- Holds one side of a 19 mm wide pilot's camera in a quadcopter's nose, and locks its tilt anywhere from level to 45 degrees up.
- Datum: the camera's M2 pivot screw. A second M2 screw sits 6 mm from it, 10 degrees behind upright when the camera is level, and moves rearwards as the camera tilts up.
- Floor 16 mm below the pivot, roof 16 mm above; 2 and 1.6 mm thick.
- Both have a slot of 4.3 x 1.7 mm along the craft, centred 5.6 mm behind the pivot. The width is for a sheet of 1.6 mm: the slots are cut 0.1 mm wider than the part's sheet as measured.
- Screws elsewhere pull floor and roof together. The part is swapped in by hand when the camera is changed, so it has no fixings to floor or roof.
- A circuit board's edge lies 16.6 mm behind the pivot.
- Crashes and damp; 4,000 a year.

The second screw makes the tilt lock firmer. It runs in a curved slot, 2.2 mm wide on a 6 mm radius, from 10 to 60 degrees behind upright. That gives 50 degrees of tilt, with the slot's ends as stops. The pivot has a plain 2.2 mm hole.

The outline follows these features. It bulges to about 8 mm behind the pivot to leave laminate round the slot's end, bulges a little in front of the pivot hole, and draws in above and below the rear bulge to save mass.

Shoulders 32.08 mm apart stand in a 32 mm gap, so floor and roof nip the plate when their screws are tightened. Tabs 4.2 mm long locate it, with a relief at each root so that the shoulder seats.

It is routed from 1.6 mm FR4, to suit the 1.7 mm slots. Being flat, the same piece serves on either side of the camera.

CAD program (CadQuery, mm):

```python
"""Camera plate. A 19 mm camera pivots in the hole and is locked in the slot.

Drawn lying flat, with the pivot at the origin; x is up and y is rearward when it stands in the nose.
"""

import math
import cadquery as cq

ARM_T = 4
PLATE_T = 2  # bottom plate (the floor)
THIN_T = 1.6  # top plate (the roof) and this plate
M2_HOLE = 2.2
NIP = 0.04  # each shoulder stands so far into the plate that it bears on, which the screws spring over it
TAB_LEAD = 0.4  # lead-in at a tab's corners
RELIEF_R = 0.85
BUTTON_H = 1.65
POST_L = 28
Z_BOTTOM = BUTTON_H
Z_ARM = Z_BOTTOM + PLATE_T
Z_POST = Z_ARM + ARM_T
Z_TOP = Z_POST + POST_L
CAMERA_Z = (Z_ARM + Z_TOP) / 2
CAMERA_SHOULDER = Z_TOP - CAMERA_Z + NIP
CAMERA_BACK, CAMERA_TAB, CAMERA_TAB_L = 7.7, 4.2, 1.9
CAMERA_FRONT = -2.3
TILT_R, TILT_FROM, TILT_RANGE = 6, 10, 50
CAMERA_BACK_EDGE = [(14.5, CAMERA_BACK, 3), (8, 4.8, 7), (3, 8.8, 2.6), (-3, 5, 8), (-12.5, CAMERA_BACK, 10)]
CAMERA_FRONT_EDGE = [(-4.5, CAMERA_FRONT, 5), (0, -4.8, 3.5), (4.5, CAMERA_FRONT, 5)]


def outline(corners):
    """A plate through the corners, each rounded to its radius."""
    shape = cq.Workplane("XY").polyline([(x, y) for x, y, r in corners]).close().extrude(THIN_T)
    for x, y, r in corners:
        if r:
            shape = shape.edges(cq.selectors.NearestToPointSelector((x, y, THIN_T / 2))).fillet(r)
    return shape


def tabbed_upright(front, back_edge, front_edge):
    """A plate that is nipped between bottom and top plate, with a tab in each."""
    back, tab = CAMERA_BACK, CAMERA_TAB
    ends, reliefs = [], []
    for way in (1, -1):
        shoulder, tip = way * CAMERA_SHOULDER, way * (CAMERA_SHOULDER + CAMERA_TAB_L)
        ends.append([(shoulder, front, TAB_LEAD), (shoulder, back - tab, 0), (tip, back - tab, TAB_LEAD), (tip, back, TAB_LEAD)])
        reliefs.append((shoulder, back - tab - RELIEF_R))
    upright = outline([*ends[0], *back_edge, *reversed(ends[1]), *front_edge])
    return upright.cut(cq.Workplane("XY").pushPoints(reliefs).circle(RELIEF_R).extrude(THIN_T))


def polar(radius, angle):
    """The point at a radius and an angle in degrees about the pivot."""
    return radius * math.cos(math.radians(angle)), radius * math.sin(math.radians(angle))


inner, outer = TILT_R - M2_HOLE / 2, TILT_R + M2_HOLE / 2
tilt_mid, tilt_to = TILT_FROM + TILT_RANGE / 2, TILT_FROM + TILT_RANGE
tilt = (
    cq.Workplane("XY")
    .moveTo(*polar(outer, TILT_FROM))
    .threePointArc(polar(outer, tilt_mid), polar(outer, tilt_to))
    .tangentArcPoint(polar(inner, tilt_to), relative=False)
    .threePointArc(polar(inner, tilt_mid), polar(inner, TILT_FROM))
    .tangentArcPoint(polar(outer, TILT_FROM), relative=False)
    .close()
    .extrude(THIN_T)
)
pivot = cq.Workplane("XY").circle(M2_HOLE / 2).extrude(THIN_T)

plate = tabbed_upright(CAMERA_FRONT, CAMERA_BACK_EDGE, CAMERA_FRONT_EDGE).cut(tilt).cut(pivot)

result = plate
```
